On the front of a power supply, a steel spring arm sticks out and is pushed sideways to unlock the unit. It needs something kind to a thumb.
- The arm is 0.9 mm thick and 4.8 mm wide, with a 2 mm hole 6.5 mm from its end.
- The unit's face is 13.2 mm behind the arm's end; stay at least 3 mm in front of it.
- A round handle stands 10.9 mm from the arm's inner side. The arm's end travels up to 6.5 mm toward it, and the two must not touch.
- Thumb push up to 25 N, centred about 3.7 mm from the arm's end.
- It must never slide off or rattle, and must cover the steel end.
- Mains equipment: flame class V0.
- 50,000 a year.

Since it may never come loose, I mould the cap straight over the arm in V0 PC-ABS instead of pushing on a separate piece. The plastic runs through the arm's 2 mm hole and locks it lengthwise.

The cap is 10 mm long, 6.8 mm high and 3.6 mm thick, so 1.35 mm of plastic lies on each side of the steel. It reaches 1.3 mm past the arm's end and stops 4.5 mm short of the face. With 1.35 mm toward the handle, 9.5 mm is free at rest and a little under 3 mm after the full stroke.

The mould parts on the middle of the arm, with 1° of draft each way, and the thumb faces have 0.6 mm roundings. One side keeps a small window, 2.5 x 1.8 mm, where a pin steadies the arm against the flow of plastic.

CAD program (CadQuery, mm):

```python
"""Latch cap, moulded over the arm's end.

x runs from the arm's outer side toward the handle, y back toward the unit, z up.
y = 0 lies 1 mm behind the unit's face, z = 0 lies 34.8 mm below the arm's middle.
"""

import math

import cadquery as cq

LEAF_T, LEAF_TIP, ARM_W, ARM_Z = 0.9, -14.2, 4.8, 34.8
CAP, CAP_Y, CAP_WINDOW, CAP_WINDOW_Y = (3.6, 10, 6.8), -5.5, (2.5, 1.8), -11
KEY_HOLE_Y, KEY_HOLE_D = -7.7, 2  # the cap's plastic runs through it


def make_leaf_tip():
    """The steel arm's end, with its hole. Its outer side lies on x = 0."""
    return (
        cq.Workplane("YZ")
        .moveTo(LEAF_TIP, ARM_Z)
        .rect(-LEAF_TIP, ARM_W, centered=(False, True))
        .moveTo(KEY_HOLE_Y, ARM_Z)
        .circle(KEY_HOLE_D / 2)
        .extrude(LEAF_T)
    )


def cap_window():
    """Left by the pin that steadies the spring in the mould."""
    width, height = CAP_WINDOW
    draft = 2 * CAP[0] * math.tan(math.radians(1))
    return (
        cq.Workplane("YZ", origin=(LEAF_T, CAP_WINDOW_Y, ARM_Z))
        .rect(width, height)
        .workplane(offset=CAP[0])
        .rect(width + draft, height + draft)
        .loft(ruled=True)
    )


thick, length, high = CAP
outline = cq.Sketch().rect(length, high).vertices().fillet(0.8)
cap = (
    cq.Workplane("YZ", origin=(LEAF_T / 2, CAP_Y - length / 2, ARM_Z))
    .placeSketch(outline)
    .extrude(thick / 2, taper=1)
)
cap = cap.union(cap.mirror("YZ", (LEAF_T / 2, 0, 0)))
cap = cap.faces("<X or >X").edges().fillet(0.6)

result = cap.cut(cap_window()).cut(make_leaf_tip())
```
